- Supports the free end of round work on a router's rotary axis and turns with it, at up to 150 rpm.
- Mates with 60 degree centre holes to DIN 332 in wood, plastic or metal.
- Runs in two ball bearings, 6 × 15 × 5 mm, side by side, 10 mm in all. Their inner rings have shoulders 8.9 mm in diameter and must turn with the part.
- A snap ring with a 13.1 mm opening lies directly ahead of the front bearing. Behind the rear one the housing narrows to 6.4 mm.
- Loads at the tip: 150 N along the axis and 50 N across it together.
- Dust and chips get into the contact. 1,200 a year.

Wear at the tip and bending at the bearing are the two things to settle. The cone is 60 degrees to match the centre hole, ending in a 0.6 mm flat so that the tip doesn't chip.

The body is 8.4 mm in diameter, under the inner ring's 8.9 mm shoulder, so it presses on that ring alone and clears the snap ring. It runs 6 mm straight before the cone, and the tip stands 12.8 mm ahead of the bearing. Fifty newtons there bend the 6 mm shank at the front bearing's middle with 0.76 N m, or 36 MPa.

The shank is 6.004 mm, a light press in both inner rings, and 10 mm long to fill them without reaching the housing behind.

I use 100Cr6, turned, hardened to 60 HRC and then ground, so that cone and shank run true to each other.

A grinding wheel can't cut a sharp corner between shank and shoulder: it leaves a radius, and one larger than the bearing's own corner, which may be only 0.2 mm, holds the inner ring off the shoulder. So the shank has a groove beside the shoulder, 1 mm wide and 0.2 mm deep with rounded corners, turned before hardening. That leaves 5.6 mm of steel, which the 50 N bend with 40 MPa, still little for this steel.

CAD program (build123d, mm):

```python
"""Point. z = 0 is the shoulder, which bears on the front bearing's inner ring."""

import math
from build123d import *

EDGE = 0.3                      # broken edge
POINT_BEARING = (6, 15, 5)                                  # 696ZZ
POINT_D, POINT_BODY_L, POINT_TIP_D, POINT_ANGLE = 8.4, 6, 0.6, 60     # for a DIN 332 centre hole
POINT_SHANK_D = POINT_BEARING[0] + 0.004                    # k5: only the inner rings, which turn, are pressed
POINT_RELIEF_W, POINT_RELIEF_DEPTH = 1, 0.2                 # run-out for the grinding wheel, its corners as round as it is deep


def tan(degrees):
    return math.tan(math.radians(degrees))


def rod(d, z0, z1, c0=EDGE, c1=EDGE):
    """The outside of a cylinder with a chamfer at each end; negative chamfers suit a bore."""
    return [(d - 2 * c0, z0)] * bool(c0) + [(d, z0 + abs(c0)), (d, z1 - abs(c1))] + [(d - 2 * c1, z1)] * bool(c1)


def half_section(outside, inside=None):
    """The sketch that is revolved about Z. Both profiles run toward +Z."""
    inside = inside or [(0, outside[0][1]), (0, outside[-1][1])]
    points = outside + inside[::-1] + outside[:1]
    with BuildSketch(Plane.XZ) as section:
        with BuildLine():
            for a, b in zip(points, points[1:]):
                start, end = (a[0] / 2, a[1]), (b[0] / 2, b[1])
                if len(b) > 2:
                    RadiusArc(start, end, b[2])
                elif math.dist(start, end) > 1e-6:
                    Line(start, end)
        make_face()
    return section.sketch


POINT_L = POINT_BODY_L + (POINT_D - POINT_TIP_D) / 2 / tan(POINT_ANGLE / 2)
POINT_RELIEF_D = POINT_SHANK_D - 2 * POINT_RELIEF_DEPTH
POINT = [
    (POINT_TIP_D, -POINT_L), *rod(POINT_D, -POINT_BODY_L, 0, 0, 0),
    (POINT_SHANK_D, 0), (POINT_RELIEF_D, POINT_RELIEF_DEPTH, POINT_RELIEF_DEPTH),
    (POINT_RELIEF_D, POINT_RELIEF_W - POINT_RELIEF_DEPTH), (POINT_SHANK_D, POINT_RELIEF_W, POINT_RELIEF_DEPTH),
    *rod(POINT_SHANK_D, POINT_RELIEF_W, 2 * POINT_BEARING[2], 0, EDGE)]
outside = POINT
inside = None

with BuildPart() as part:
    revolve(half_section(outside, inside), Axis.Z)

result = part.part
```
